- Sits on the little finger's first segment in a hand exoskeleton and links the knuckle's mechanism to the middle joint's.
- Datum: knuckle axis, x toward the wrist, y up. The middle joint is at (−37, 0), and this length changes with each patient.
- Knuckle side: pivots at (−11.5, 20) and (−25.8, 29.3). Link plates pass on both sides, 6 mm apart. Sleeves 3.32 mm across, with 0.4 mm flanges, press in from both faces.
- Middle-joint side: two 5 mm links, 5.8 mm over their flanges, pivot at (−33, 16.5) and (−30.5, 24.1) on 2 mm screws. The lower screw's shoulder is 11 mm long. The upper one's is 20 mm, as it also holds a rubber-band post, 4.5 mm across its foot, against this part's side away from the thumb.
- Finger: 57 mm girth, held by a strap 10 mm wide and 0.8 mm thick, centred at x = −19, over a 1 mm foam liner.
- Load: 20 N at this strap and 20 N at the next one, 47 mm from the knuckle.
- 20 a year, against skin.

A length that changes with every patient rules out tooling, so this is one nylon print, reamed at its four pivots.

The knuckle side is a solid 5 mm web, which with two 0.4 mm flanges leaves 0.2 mm of play between the link plates. Its bosses have a 4.2 mm radius, so 2.5 mm of wall surrounds the sleeve at (−11.5, 20). At (−25.8, 29.3) the fork's gap cuts into the boss and leaves 1.5 mm of wall toward the middle joint. Toward the middle joint the part widens to 11 mm and forks round a 6 mm gap, with a 2.5 mm cheek on each side of the links.

Below, a crescent shell 1.5 mm thick at the crown spreads the load over 15 mm of finger. The strap runs through an 11 mm tunnel between shell and web, so it pulls directly on the shell. Two bars outside the strap join the shell's rims.

The part in FreeCAD (millimetres):

```python
"""Little saddle."""

import math
import FreeCAD as App
import Part
from FreeCAD import Vector

INNER_T, OUTER_T, GAP = 5, 2.5, 6
WIDTH = GAP + 2 * OUTER_T  # also the length of the lower screw's shoulder
LEAD = 0.3  # lead-in chamfers and broken edges
PIVOT_D = 2
PIVOT_BORE = 3.3
INNER_BOSS = 3.2
OUTER_BOSS = 3
PARALLEL = 8  # between the two pivots of a pair
ROOM = 0.3  # between printed faces that pass each other


def polar(radius, angle):
    return Vector(radius * math.cos(math.radians(angle)), radius * math.sin(math.radians(angle)), 0)


def bearing_of(point):
    return math.degrees(math.atan2(point.y, point.x))


# Pivots of the linkages, each from its own joint. Seen from the thumb side: x toward the wrist, y up.
# The crank (a) and its guide (a2) stand on the base; the cross link (b) and its tie (b2) stand on the saddle.
KNUCKLE_B = Vector(-11.5, 20, 0)
KNUCKLE_B2 = KNUCKLE_B + polar(17, 147)
MIDDLE_A, MIDDLE_B = Vector(4, 16.5, 0), Vector(-8.5, 15, 0)
MIDDLE_A2 = MIDDLE_A + polar(PARALLEL, bearing_of(MIDDLE_B) - 47.5)
KNUCKLE_BOSS = 4.2

CUFF_RADIUS = 8.5  # inside the strap
CUFF_WIDTH = 10
CUFF_THICK = 0.8
FIRST_CUFF_FROM = 13
CUFF_RISE = 1.5  # of the strap's centre over the joints
SHELL_T, SHELL_ARC, SHELL_RIM, SHELL_EDGE = 1.5, 52, 2.5, 0.4
GUARD_D, GUARD_ARC, GUARD_LIFT = 4.4, 42, 1  # a bar on each side of a first saddle, over the strap
STRAP_PLAY = 0.5
FOOTING_SINK, FOOTING_ROOF = 1, 1.8  # the bridge over the strap: into the shell, and over the strap
KEEL, KEEL_SETBACK = 15, 3  # lower corners of a first saddle's web

PHALANX = 37  # from the knuckle to the middle joint, printed to the wearer's measure
CUFF_AT = FIRST_CUFF_FROM + CUFF_WIDTH / 2 - PHALANX
LINER_LENGTH = CUFF_WIDTH + 2 * SHELL_RIM


def belt(*wheels):
    """The outline of a belt that runs anticlockwise round wheels (centre, radius); a negative radius presses it in."""
    following = wheels[1:] + wheels[:1]
    runs = []
    for (start, first), (end, second) in zip(wheels, following):
        side = bearing_of(end - start) - math.degrees(math.acos((first - second) / (end - start).Length))
        runs.append((start + polar(first, side), end + polar(second, side)))
    edges = []
    for (start, end), (onward, _), (centre, radius) in zip(runs, runs[1:] + runs[:1], following):
        middle = centre + (end + onward - centre * 2).normalize() * abs(radius)
        edges.append(Part.LineSegment(start, end).toShape())
        edges.append(Part.Arc(end, middle, onward).toShape())
    return Part.Face(Part.Wire(edges))


def web(corners, radius):
    """A plate round these corners, grown by the radius."""
    return belt(*[(corner, radius) for corner in corners])


def slab(face, thickness):
    """A face made solid, half of the thickness to each side."""
    return face.translated(Vector(0, 0, -thickness / 2)).extrude(Vector(0, 0, thickness))


def bore(diameter, depth, top):
    """A reamed hole with a lead-in, down from the top point."""
    hole = Part.makeCylinder(diameter / 2, depth, top - Vector(0, 0, depth))
    lead_in = Part.makeCone(diameter / 2, diameter / 2 + LEAD, LEAD, top - Vector(0, 0, LEAD))
    return [hole, lead_in]


def rod(radius, length, y=0, z=0):
    """A cylinder along the finger, placed from the centre of the strap."""
    return Part.makeCylinder(radius, length, Vector(CUFF_AT - length / 2, CUFF_RISE + y, z), Vector(1, 0, 0))


def crescent():
    """The saddle's shell, under the strap."""
    half = polar(CUFF_RADIUS, SHELL_ARC).y
    limits = Part.makeBox(LINER_LENGTH, 2 * CUFF_RADIUS, 2 * half, Vector(CUFF_AT - LINER_LENGTH / 2, CUFF_RISE, -half))
    shell = rod(CUFF_RADIUS, LINER_LENGTH).cut(rod(CUFF_RADIUS, LINER_LENGTH, -SHELL_T)).common(limits)
    lengthwise = [e for e in shell.Edges if e.BoundBox.XLength > LINER_LENGTH - 0.1]
    return shell.makeFillet(SHELL_EDGE, lengthwise)


def tunnel():
    """The way of a strap over its saddle."""
    length = CUFF_WIDTH + 2 * STRAP_PLAY
    return rod(CUFF_RADIUS + CUFF_THICK + ROOM, length).cut(rod(CUFF_RADIUS, length))


def footing():
    """The bridge that stands on a saddle's two rims."""
    bottom = CUFF_RISE + CUFF_RADIUS - FOOTING_SINK
    height = FOOTING_SINK + CUFF_THICK + FOOTING_ROOF
    block = Part.makeBox(LINER_LENGTH, height, INNER_T, Vector(CUFF_AT - LINER_LENGTH / 2, bottom, -INNER_T / 2))
    ends = [e for e in block.Edges if e.CenterOfMass.y > bottom + height - 0.01 and e.BoundBox.XLength < 0.1]
    return block.makeFillet(1, ends)


def guards():
    """The two bars that join a saddle's rims outside the strap."""
    centres = [polar(CUFF_RADIUS + GUARD_LIFT, 90 + side * GUARD_ARC) for side in (1, -1)]
    liner = rod(CUFF_RADIUS, LINER_LENGTH, -SHELL_T)
    return [rod(GUARD_D / 2, LINER_LENGTH, centre.y, centre.x).cut(liner) for centre in centres]


joint = Vector(-PHALANX, 0, 0)
low, high = joint + MIDDLE_A, joint + MIDDLE_A2
heel, keel = Vector(low.x + PARALLEL, KEEL, 0), Vector(KNUCKLE_B.x - KEEL_SETBACK, KEEL, 0)

inner = belt((heel, INNER_BOSS), (keel, INNER_BOSS), (KNUCKLE_B, KNUCKLE_BOSS), (KNUCKLE_B2, KNUCKLE_BOSS), (high, INNER_BOSS))
outer = web([low, Vector(low.x + PARALLEL / 2, KEEL, 0), heel + Vector(0, LEAD, 0), high], OUTER_BOSS)
part = crescent().multiFuse(guards() + [footing(), slab(inner, INNER_T), slab(outer, WIDTH)]).removeSplitter()

# fork for the middle joint's links
fork = slab(web([low, high, high + MIDDLE_B, low + Vector(-PARALLEL, PARALLEL, 0), low + Vector(-PARALLEL, 0, 0)], INNER_BOSS + ROOM), GAP)
part = part.cut(fork)
part = part.cut(Part.makeBox(PARALLEL, 2 * PARALLEL, GAP, low + Vector(-PARALLEL, -PARALLEL, -GAP / 2)))

part = part.cut(tunnel())
for pivot in (KNUCKLE_B, KNUCKLE_B2):
    for tool in bore(PIVOT_BORE, INNER_T, pivot + Vector(0, 0, INNER_T / 2)):
        part = part.cut(tool)
for pivot in (low, high):
    part = part.cut(Part.makeCylinder(PIVOT_D / 2, WIDTH + 2, pivot - Vector(0, 0, WIDTH / 2 + 1)))

result = part.removeSplitter()
Part.show(result)
```
